Under the blown HDPE tank of a spraying drone, one piece has to connect the outlets and carry the pumps. Take the datum on the tank's flat floor, at the centre line and the mould's seam; the floor stays flat for about 60 mm toward the tail. Two 9 mm outlets lie at ±42, 26 back. Below each hangs a strainer whose O-ring socket takes a 13 mm spigot down to 22 below the floor; its flange is screwed on at 16 either side, 14 below the floor. Two pumps of 0.4 kg each hang from lugs at 11 and 73 on both sides, 117 back and 26 below the floor. A 0.2 kg flow meter stands behind the tank at floor height, on M4 screws at ±26, 140 back. Joints must hold pesticide for years under vibration. 40,000 a year.

The joint to the tank decides the material. Nothing glues well to HDPE, but HDPE welds to itself, so the foot is moulded in HDPE and welded round the outlets, with no gasket to fail.

It is a plate of 160 × 138 × 3 mm. Its front part is welded on, and the rest reaches out behind the tank for the pumps and the meter. About 1 kg hangs some 70 mm past the support. At 2 g that is 1.4 N m, and the bare plate's 240 mm³ would stand at 6 MPa, where HDPE creeps. Three ribs 9 mm deep below the plate would make it seven times as stiff, but at their thin tips the section would have only 260 mm³ and still stand at over 5 MPa. So the ribs go 20 mm deep, to 23 below the floor and 3 clear of the pumps' lugs: that gives 800 mm³ and under 2 MPa.

Spigots of 13 mm with a 9 mm bore continue the outlets. Draft from the root to the tip would leave only 12.7 to 12.6 mm where the strainers' O-rings seal, 14 to 22 below the floor: up to 0.4 too thin, which costs the rings squeeze. So that length is a straight 13 mm with a 1 mm lead-in at the tip, and the draft is kept above it. Posts for 3.5 mm tapping screws reach down to the strainers' flanges and the pumps' lugs, so no brackets are needed. Everything points down, so a plain two-part mould makes it.

The part in build123d (millimetres):

```python
"""Tank foot."""

from math import cos, radians, tan
from build123d import *

ADD, CUT = Mode.ADD, Mode.SUBTRACT
LEFT = 1
RIGHT = -1
SIDES = (LEFT, RIGHT)


def tangent(angle):
    return tan(radians(angle))


def pair(x, y):
    return [(x, y), (-x, y)]


def oblong(x0, x1, y0, y1):
    return [(x0, y0), (x1, y0), (x1, y1), (x0, y1)]


ORIGIN = Location()
FROM_FRONT = Plane.XZ.location  # sketch (x, z), height along -y


def outline(corners, r=0, inset=0, z=0):
    """A closed wire through corners (x, y) or (x, y, radius), rounded to r and moved in by inset."""
    spots = [Vector(c[0], c[1], z) for c in corners]
    turn = 1 if sum(a.cross(b).Z for a, b in zip(spots, spots[1:] + spots[:1])) > 0 else -1
    rounds = []
    for k, corner in enumerate(corners):
        a, b = (spots[k] - spots[k - 1]).normalized(), (spots[(k + 1) % len(spots)] - spots[k]).normalized()
        convex = 1 if turn * a.cross(b).Z > 0 else -1
        half = radians(a.get_angle(b)) / 2
        toward_centre = (b - a).normalized()
        tip = spots[k] + toward_centre * (convex * inset / cos(half))
        radius = corner[2] if len(corner) > 2 else r
        radius = radius and max(radius - convex * inset, 0.3)
        rounds.append((tip - a * (radius * tan(half)), tip + toward_centre * (radius / cos(half) - radius), tip + b * (radius * tan(half)), radius))
    edges = []
    for (start, middle, end, radius), following in zip(rounds, rounds[1:] + rounds[:1]):
        if radius:
            edges.append(Edge.make_three_point_arc(start, middle, end))
        edges.append(Edge.make_line(end, following[0]))
    return Wire(edges)


def prism(corners, z0, z1, draft=0, r=0, inset=0, edge=0):
    """The outline at z0, drawn to z1 and narrowing by draft; edge rounds the far face."""
    near = outline(corners, r, inset, z0)
    if draft:
        solid = Solid.make_loft([near, outline(corners, r, inset + abs(z1 - z0) * tangent(draft), z1)], ruled=True)
    else:
        solid = Solid.extrude(Face(near), (0, 0, z1 - z0))
    return solid.fillet(edge, [e for e in solid.edges() if abs(e.center().Z - z1) < 1e-4]) if edge else solid


def pad(corners, z0, z1, draft=0, r=0, inset=0, edge=0, on=ORIGIN, mode=ADD):
    add(on * prism(corners, z0, z1, draft, r, inset, edge), mode=mode)


def of_revolution(profile, r=0):
    return Solid.revolve(FROM_FRONT * Face(outline(profile, r)), 360, Axis.Z)


def rod(d, z0, z1, draft=0):
    """d across at z0, narrowing toward z1."""
    return of_revolution([(0, z0), (d / 2, z0), (d / 2 - abs(z1 - z0) * tangent(draft), z1), (0, z1)])


def peg(d, z0, z1, draft=0, at=((0, 0),), on=ORIGIN, mode=ADD):
    """A round boss at each place, or with mode=CUT a hole."""
    add([on * Pos(*spot) * rod(d, z0, z1, draft) for spot in at], mode=mode)


CLEARANCE = {3: 3.4, 4: 4.5, 5: 5.5, 6: 6.6, 8: 8.2}
PILOT = {2.9: 2.3, 3.5: 2.8}  # for tapping screws
PUMP_X, OUTLET_Y, OUTLET_D = 42, 26, 9
PUMP_Y = 95
PUMP_DROP = 52
PUMP_LUGS = 31
LUG_Y = 26
LUG_Z = -22
FOOT_T = 3
METER_SCREWS = pair(26, 140)
SPIGOT_D = 13
SPIGOT_L = 22
STRAINER_EARS = pair(16, 0)
STRAINER_TOP = -14

with BuildPart() as foot:
    pad(oblong(-80, 80, 12, 150), 0, -FOOT_T, 2, r=10)
    for x in (-60, 0, 60):
        pad(oblong(x - 1.2, x + 1.2, 40, 146), -1, LUG_Y - PUMP_DROP + 3, 1)  # 3 clear of the pumps' lugs
    r = SPIGOT_D / 2  # straight where the strainer's O-ring seals, with a lead-in below and draft above
    spigot = of_revolution([(0, -1), (r + (-1 - STRAINER_TOP) * tangent(0.6), -1), (r, STRAINER_TOP), (r, 1 - SPIGOT_L), (r - 0.5, -SPIGOT_L), (0, -SPIGOT_L)])
    add([Pos(*spot) * spigot for spot in pair(PUMP_X, OUTLET_Y)])
    peg(OUTLET_D, 0, -SPIGOT_L, 0.6, at=pair(PUMP_X, OUTLET_Y), mode=CUT)
    ears = [(side * PUMP_X + x, OUTLET_Y) for side in SIDES for x, _ in STRAINER_EARS]
    peg(8, -1, STRAINER_TOP, 1, at=ears)
    peg(PILOT[3.5], STRAINER_TOP, -FOOT_T, 0.6, at=ears, mode=CUT)
    posts = [(side * PUMP_X + way * PUMP_LUGS, PUMP_Y - LUG_Z) for side in SIDES for way in (1, -1)]
    peg(8.4, -1, LUG_Y - PUMP_DROP, 1, at=posts)
    peg(PILOT[3.5], LUG_Y - PUMP_DROP, -FOOT_T, 0.6, at=posts, mode=CUT)
    peg(CLEARANCE[4], 0, -FOOT_T, at=METER_SCREWS, mode=CUT)

result = foot.part
```
